Please design the piece between a robot arm's foot and its column; it also carries the arm's connectors. Origin: the arm's turning axis, x forward.

Above: foot 240 mm across, with a 150 mm bore that takes the heads of the column's screws, six M12 screws on a 212 mm circle at 30° and every 60°, reaching 22 mm below it; two 8 mm dowels on that circle at 60° and 240°. Below: column head, six M12 on a 120 mm circle, same angles. Connectors: M20 × 1.5 at (−208, 0) and (−203, −30); M16 × 1.5 at (−203, 30) and (−187, −57); G1/4 air at (−187, 57), with a 10 mm long fitting from each side.

A cover, 216 mm wide inside, with its rear wall at x = −237, takes M5 screws from both sides at x = −210 and −154, 11 mm below the top. Roof openings underneath, 206 mm square about the axis and x −226 to −170 by ±75, need an 8 mm sealing rim. Bending: 1,140 N m. 200 a year.

The bending passes from the outer screw circle to the inner one. The most loaded outer screw pulls 2 × 1,140 / (6 × 0.106) = 3.6 kN, 46 mm outside its inner neighbour. In 25 mm plate, with 49 mm of width per screw left between the inner holes, that gives 165,000 / 5,100 = 32 MPa. A 12 mm plate would survive too, but it would be nine times softer, and the arm's tip would show it.

The thickness also gives the foot's screws their full 22 mm of thread, lets two 10 mm air fittings share one hole, and leaves an edge thick enough for the cover's M5 threads.

S235 plate is laser cut, milled to width along the tail's two sides, where a cut this deep could use up the cover's play, then drilled, tapped and reamed, with the threads and dowel seats masked from the paint. The front is 256 mm wide with cut corners. The tail narrows to 215.5 mm, so the cover slides over it with 0.25 mm a side, and ends at x = −236, which leaves a 10 mm rim behind the rear opening.

CAD program (CadQuery, mm):

```python
"""Arm plate."""

import math
import cadquery as cq

FOOT_D = 240
FOOT_CIRCLE = 212
FOOT_BOLT = 12
FOOT_DOWEL = 8
SOCKET_THREAD, POWER_THREAD, AIR_THREAD = 16, 20, 13.16       # M16 x 1.5 of an M12 panel socket, M20 x 1.5, G1/4
PLUS, MINUS, DATA, CONTROL, AIR = "#c0281e rubber", "#202020 rubber", "#e2e4e0 rubber", "#d0d2d4 rubber", "#f0f2f4 plastic"    # the harness's five lines
CLEAR = {3: 3.4, 4: 4.5, 5: 5.5, 6: 6.6, 8: 9, 10: 11, 12: 13.5}
PITCH = {3: 0.5, 4: 0.7, 5: 0.8, 6: 1, 8: 1.25, 10: 1.5, 12: 1.75}
SHEET = 2
HEAD_CIRCLE = 120
PLATE_T = 25
PLATE_HALF = 128
PLATE_CUT = 38
PLATE_TAIL = -236
COVER_L = 114
COVER_W = 220
COVER_SCREWS = (-28, 28)
COVER_SCREW_Z = 11
CONNECTOR_ARC, CONNECTOR_ANGLES = 88, {DATA: 220, MINUS: 200, PLUS: 180, CONTROL: 160, AIR: 140}    # radius and angles about the foot's rear edge, (-120, 0)
COVER_X = PLATE_TAIL - SHEET - 1 + COVER_L / 2


def on_circle(d, angles):
    return [(d / 2 * math.cos(math.radians(a)), d / 2 * math.sin(math.radians(a))) for a in angles]


def spaced(count, start=0.0):
    return [start + 360 * k / count for k in range(count)]


def core_drill(d):
    return round(d - PITCH[d] + 0.001, 1)


FOOT_BOLTS, FOOT_DOWELS = on_circle(FOOT_CIRCLE, spaced(6, 30)), on_circle(FOOT_CIRCLE, (60, 240))
HEAD_BOLTS = on_circle(HEAD_CIRCLE, spaced(6, 30))
TAIL_HALF = COVER_W / 2 - SHEET - 0.25
CONNECTOR_THREADS = {PLUS: POWER_THREAD, MINUS: POWER_THREAD, DATA: SOCKET_THREAD, CONTROL: SOCKET_THREAD, AIR: AIR_THREAD}
CONNECTORS = {kind: (x - FOOT_D / 2, y) for kind, (x, y) in zip(CONNECTOR_ANGLES, on_circle(2 * CONNECTOR_ARC, CONNECTOR_ANGLES.values()))}

step = COVER_X + COVER_L / 2 + 4
side = [(PLATE_TAIL, TAIL_HALF), (step, TAIL_HALF), (step + 18, PLATE_HALF), (PLATE_HALF - PLATE_CUT, PLATE_HALF), (PLATE_HALF, PLATE_HALF - PLATE_CUT)]
outline = [(x, -y) for x, y in side] + side[::-1]

# plate, with its tail corners and its wide part's corners rounded
part = cq.Workplane("XY").polyline(outline).close().extrude(PLATE_T)
part = part.edges("|Z and <X").fillet(2)
part = part.edges("|Z").filter(lambda e: e.Center().x > step + 9).fillet(5)

# foot and head holes
part = (
    part.faces(">Z").workplane(origin=(0, 0, 0))
    .pushPoints(FOOT_BOLTS).hole(FOOT_BOLT)
    .pushPoints(FOOT_DOWELS).hole(FOOT_DOWEL)
    .pushPoints(HEAD_BOLTS).hole(CLEAR[12])
)

# connector threads
for kind, at in CONNECTORS.items():
    part = part.faces(">Z").workplane(origin=(0, 0, 0)).pushPoints([at]).hole(CONNECTOR_THREADS[kind])

# blind cover screw threads in the tail's sides
for y in (-1, 1):
    screws = cq.Workplane("XZ", origin=(COVER_X, y * TAIL_HALF, COVER_SCREW_Z + 3)).pushPoints([(x, 0) for x in COVER_SCREWS])
    part = part.cut(screws.circle(5 / 2).extrude(y * 11))
    part = part.cut(screws.circle(core_drill(5) / 2).extrude(y * (11 + 3 * PITCH[5])))

result = part
```
